We need a gear that links a motor's pinion to the wheel on a magnet rotor. All are spur gears of module 1.5 with a 20 degree pressure angle and faces 10 mm wide. The pinion has 17 teeth and the wheel 36.

The gear turns on a fixed, hardened dowel pin of 10 mm, m6, whose axis is 45 mm from the wheel's and 30.75 mm from the pinion's. Seen from the pin, the two lie 109 degrees apart. Along the pin there is 11.2 mm between the housing's faces; the mating teeth start 1 mm from the inner one. The outer one is a boss 15 mm across and 1.3 mm high.

The wheel turns at 11 degrees a second, in both directions, against 30 N m. The chamber is closed and greased. Two go into each scanner, 160 a year.

The centre distance gives the teeth: 45 / 0.75 − 36 = 24. The wheel's 30 N m act at a radius of 27 mm, so each mesh carries 1.1 kN. Bending at the tooth root is about 1,110 / (10 × 1.5 × 0.34) = 220 MPa, and it reverses as the tooth passes from one mesh to the other. Hardened 420 stainless suits that and resists damp.

The two meshes add up to as much as 2.3 kN on the pin. A drawn cup needle bearing, 10 × 14 × 10 mm, takes it and leaves 9 mm of steel below the teeth.

The blank is turned, hobbed on its bore and hardened. Then the bore is ground to 13.975 mm, since only the press fit holds the cup. In a ring of 13.984 mm the needles leave 10.013 to 10.031 mm; this bore can close them by 0.009 mm more, to 10.004 mm, and an m6 pin measures up to 10.015 mm. On a pin left at m6 the gear can jam by 0.01 mm. So the pin's designer is asked to grind all that stands out of the housing's inner face to h6, 9.991 to 10.000 mm, which leaves the needles at least 0.004 mm of play. The end in the housing stays m6, to hold the pin. A 20 mm hub stands 0.8 mm out on the inner side, so the gear runs against the housing on that and not on its teeth, with 0.2 mm of play at each end. On the outer side the boss does the same: it meets the gear just outside the bore's chamfer.

The model, in CadQuery:

```python
"""Idler. Its bore is ground small, since only the press holds the needle bearing's drawn cup.
z runs outward along the pin, and the housing's inner face lies at z = 10."""

from math import acos, cos, degrees, pi, radians, sin, tan
import cadquery as cq


def polar(radius, angle):
    return radius * cos(radians(angle)), radius * sin(radians(angle))


BEARING_PLATE = 10
IDLER_BEARING = (10, 14, 10)
IDLER_BORE = IDLER_BEARING[1] - 0.025  # P6; it needs a pin ground to h6 under the needles
MODULE = 1.5
IDLER_TEETH = 24
BACKLASH = 0.12
GEAR_FROM = 11
GEAR_WIDTH = 10
GEAR_TO = GEAR_FROM + GEAR_WIDTH


def gear_outline(z, teeth):
    """Involute teeth of 20 degrees, the first on +x."""
    pitch_r = MODULE * teeth / 2
    base, root, tip = pitch_r * cos(radians(20)), pitch_r - 1.25 * MODULE, pitch_r + MODULE
    involute = lambda r: tan(acos(min(base / r, 1))) - acos(min(base / r, 1))
    half = lambda r: degrees((pi * MODULE / 2 - BACKLASH) / (2 * pitch_r) + involute(pitch_r) - involute(r))
    radii = [base + (tip - base) * f for f in (0, 0.12, 0.35, 0.65, 1)]
    pitch = 360 / teeth
    sketch = cq.Workplane("XY", origin=(0, 0, z)).moveTo(*polar(root, half(base) - pitch))
    for k in range(teeth):
        middle = k * pitch
        rising = [polar(r, middle - half(r)) for r in radii]
        falling = [polar(r, middle + half(r)) for r in reversed(radii)]
        sketch = (
            sketch.lineTo(*polar(root, middle - half(base)))
            .lineTo(*rising[0])
            .spline(rising[1:], includeCurrent=True)
            .lineTo(*falling[0])
            .spline(falling[1:], includeCurrent=True)
            .lineTo(*polar(root, middle + half(base)))
        )
    return sketch.close()


teeth = IDLER_TEETH
bore = IDLER_BORE
hub_d = 20
start = BEARING_PLATE + 0.2
end = GEAR_TO

hub = cq.Workplane("XY", origin=(0, 0, start)).circle(hub_d / 2).extrude(end - start)

result = (
    gear_outline(GEAR_FROM, teeth)
    .extrude(GEAR_WIDTH)
    .union(hub)
    .faces(">Z")
    .workplane(origin=(0, 0, end))
    .hole(bore)
    .edges("%CIRCLE")
    .edges(cq.selectors.RadiusNthSelector(0))
    .chamfer(0.3)
)
```
